A crankshaft of a motor-driven walking trainer runs between two thin side plates. This part holds one of its ball bearings in a plate. Measure from the plate's inner face, on the shaft's axis.
- Plate: 4 mm thick, with a 46.2 mm opening and three 5.5 mm holes on a 58 mm circle, 120 degrees apart. Screws come from outside.
- Bearing: 6203, 17 x 40 x 12 mm, pressed on the shaft. Its outer end stands 3.8 mm outward of the datum. It enters from the inner side, and its outer ring must be free to slide a little.
- The 17 mm shaft passes on outward.
- Radial load: up to 2.4 kN, from a 60 kg child on one pedal and the gear that holds it.
- Room: 10 mm inward to the gear and chain, and 6.5 mm outward to a pulley.
- 600 a year.

A 4 mm plate is too thin to seat a 12 mm bearing, so the seat has to reach to both sides of it. I turn the hub from 6061-T6: a 68 mm flange, 8 mm thick, lies inside the plate, and a 46 mm pilot passes out through it.

The seat is 40.02 mm across and 12 mm deep from the flange's inner face, so it ends 4 mm outward of the datum. That leaves the bearing 0.2 mm off its shoulder and free to slide. The shoulder is a 1.5 mm lip with a 34 mm throat, which touches only the outer ring and clears the shaft.

At 2.4 kN the seat sees 2,400/(40 x 12) = 5 MPa and the plate's edge 2,400/(46 x 4) = 13 MPa, so aluminium will do. Three M5 threads in the flange take the screws, with no nuts beside the gear.

CAD program (FreeCAD, mm):

```python
"""Bearing hub."""

from math import cos, radians, sin

import FreeCAD as App
import Part
from FreeCAD import Vector

BEARING_D = 40
BEARING_W = 12
SEAT_PLAY = 0.02
HUB_T = 8
CRANK_HUB = (68, 46, 5.5, 34, 58, 5, BEARING_D, BEARING_W)  # flange, pilot and its length, throat, screw circle, screw, and its bearing's diameter and width
LEAD_IN = 0.5


def polar(r, angle):
    return r * cos(radians(angle)), r * sin(radians(angle))


def bolt_circle(pcd, first):
    return [polar(pcd / 2, first + 120 * k) for k in range(3)]


def hub(flange, pilot, pilot_l, throat, pcd, size, bearing, width):
    """The plate's inner face is z = 0, and outward is +z. The flange lies inside the plate; the bearing reaches into the plate's opening, in the pilot."""
    bottom = Vector(0, 0, -HUB_T)
    part = Part.makeCylinder(flange / 2, HUB_T, bottom)
    part = part.fuse(Part.makeCylinder(pilot / 2, pilot_l)).removeSplitter()
    part = part.cut(Part.makeCylinder((bearing + SEAT_PLAY) / 2, width, bottom))

    rims = [e for e in part.Edges
            if min(abs(e.CenterOfMass.z + HUB_T), abs(e.CenterOfMass.z - pilot_l)) < 1e-4]
    part = part.makeChamfer(LEAD_IN, rims)

    start = -HUB_T - 1
    length = HUB_T + pilot_l + 2
    holes = [Part.makeCylinder(throat / 2, length, Vector(0, 0, start))]
    for x, y in bolt_circle(pcd, 0):
        holes.append(Part.makeCylinder(size / 2, length, Vector(x, y, start)))
    return part.cut(holes)


result = hub(*CRANK_HUB)
Part.show(result)
```
